A robot joint's driven link bolts to this piece, which sits on the joint's output gear ring. The datum is the face where the two meet; heights run forward.

- Gear ring: Ø70, with a Ø55.95 spigot 5.5 mm high. An O-ring of 56 × 0.8 lies round the spigot at the datum.
- Threads: twenty M3, 6 mm deep, begin 3.5 mm behind the datum on Ø63.5. Sixteen, from 11.25° in steps of 22.5°, take the link's bolts. Four, at 0° and every 90°, hold this piece on when the link is off.
- Link: flat, locating on Ø74; nothing may stand above the front face.
- Cable tube: a Ø55.6 rim lies from 5.75 to 6.8 mm, and a Ø48.48 head continues to 8.8 mm. The tube must turn with this piece and has no screws.
- Torque is 61 Nm, momentarily 165 Nm; 130 N may also act sideways 470 mm ahead.
- Yearly need: 600.

Twenty holes share one circle between a 56 mm spigot and a 74 mm pilot, so the walls are thin. Beside a screw-head counterbore only 0.75 mm is left to the inner bore. That calls for 7075, with nearly twice the yield strength of 6061. The flange is turned from bar, with the spigot's bore and the tube's seat cut in one chucking so that they run true, then drilled and anodised.

It is 9 mm high, which puts the tube's head 0.2 mm below the front face. The Ø56 bore is 6.8 mm deep and traps the tube's rim. Ahead of it a Ø48.4 seat grips the head with 0.08 mm nominal interference, so the tube needs no screws.

A 0.6 mm rebate squeezes the 0.8 mm O-ring by 25 %. The four counterbores are Ø6 and 4 mm deep, which sinks M3 cap heads 1 mm under the link.

CAD program (FreeCAD, mm):

```python
"""Output flange."""

import math
import FreeCAD as App
import Part
from FreeCAD import Vector

EDGE, LEAD = 0.2, 0.3  # broken edge, lead-in
CLEAR = {2: 2.2, 2.5: 2.9, 3: 3.4}  # clearance holes
HUB_H = 6
COVER_H, HOUSING_H, BRIM_T, RING_H, STAGE_H = 21, 40.5, 2.5, 15.5, 13
Z_SEAM = HUB_H + COVER_H
Z_BRIM = Z_SEAM + HOUSING_H
Z_RING = Z_BRIM + BRIM_T
Z_RING_FACE = Z_RING + RING_H
Z_FACE = Z_RING_FACE + STAGE_H
FLANGE_D, FLANGE_H, FLANGE_RIM, FLANGE_FOOT_D = 74, 9, 4.5, 69.6
Z_FLANGE = Z_FACE - FLANGE_H
DISC_D = 48.4
BOLT_HOLE, CAP_BORE, CAP_DEPTH = 3.5, 6, 4
OUTPUT_BCD = 63.5
SPLINE_T = 3.5
SPLINE_PILOT_D = 56
SPLINE_PILOT_H = 2.5
SPLINE_H = 11.5
Z_INNER_FACE = Z_FLANGE - SPLINE_T
Z_SPLINE = Z_INNER_FACE - SPLINE_PILOT_H
REBATE_W = 1.2
REBATE_H = 0.6
TUBE_RIM_T = 1.05
TUBE_RIM_GAP = 0.25  # over the circular spline, so that the flange seats first
Z_TUBE_RIM = Z_SPLINE + SPLINE_H + TUBE_RIM_GAP
Z_DISC = Z_TUBE_RIM + TUBE_RIM_T


def polar(radius, angle, offset=0):
    """The point at that radius and angle, moved sideways by offset."""
    c, s = math.cos(math.radians(angle)), math.sin(math.radians(angle))
    return radius * c - offset * s, radius * s + offset * c


def circle_of(diameter, count, start=0):
    return [polar(diameter / 2, start + 360 * k / count) for k in range(count)]


OUTPUT_HOLES = circle_of(OUTPUT_BCD, 16, 11.25)
CAP_HOLES = circle_of(OUTPUT_BCD, 4)
FLANGE = [
    (FLANGE_FOOT_D, Z_FLANGE), (FLANGE_D, Z_FACE - FLANGE_RIM), (FLANGE_D, Z_FACE, EDGE), (DISC_D, Z_FACE, LEAD),
    (DISC_D, Z_DISC, LEAD), (SPLINE_PILOT_D, Z_DISC), (SPLINE_PILOT_D, Z_FLANGE + REBATE_H, EDGE),
    (SPLINE_PILOT_D + 2 * REBATE_W, Z_FLANGE + REBATE_H), (SPLINE_PILOT_D + 2 * REBATE_W, Z_FLANGE)]


def section(points, datum=0):
    """A half section in the XZ plane, with the height datum at the origin."""
    corners = [Vector(p[0] / 2, 0, p[1] - datum) for p in points]
    outline = []
    for i, (point, corner) in enumerate(zip(points, corners)):
        if len(point) > 2:
            # a chamfered corner becomes one point on each adjoining edge
            for neighbour in (corners[i - 1], corners[(i + 1) % len(corners)]):
                outline.append(corner + (neighbour - corner).normalize() * point[2])
        else:
            outline.append(corner)
    return Part.Face(Part.makePolygon(outline + outline[:1]))


flange = section(FLANGE, Z_FLANGE).revolve(Vector(0, 0, 0), Vector(0, 0, 1), 360)

holes = [Part.makeCylinder(BOLT_HOLE / 2, FLANGE_H + 2, Vector(x, y, -1)) for x, y in OUTPUT_HOLES]
for x, y in CAP_HOLES:
    holes.append(Part.makeCylinder(CLEAR[3] / 2, FLANGE_H + 2, Vector(x, y, -1)))
    holes.append(Part.makeCylinder(CAP_BORE / 2, CAP_DEPTH + 1, Vector(x, y, FLANGE_H - CAP_DEPTH)))

result = flange.cut(holes)
Part.show(result)
```
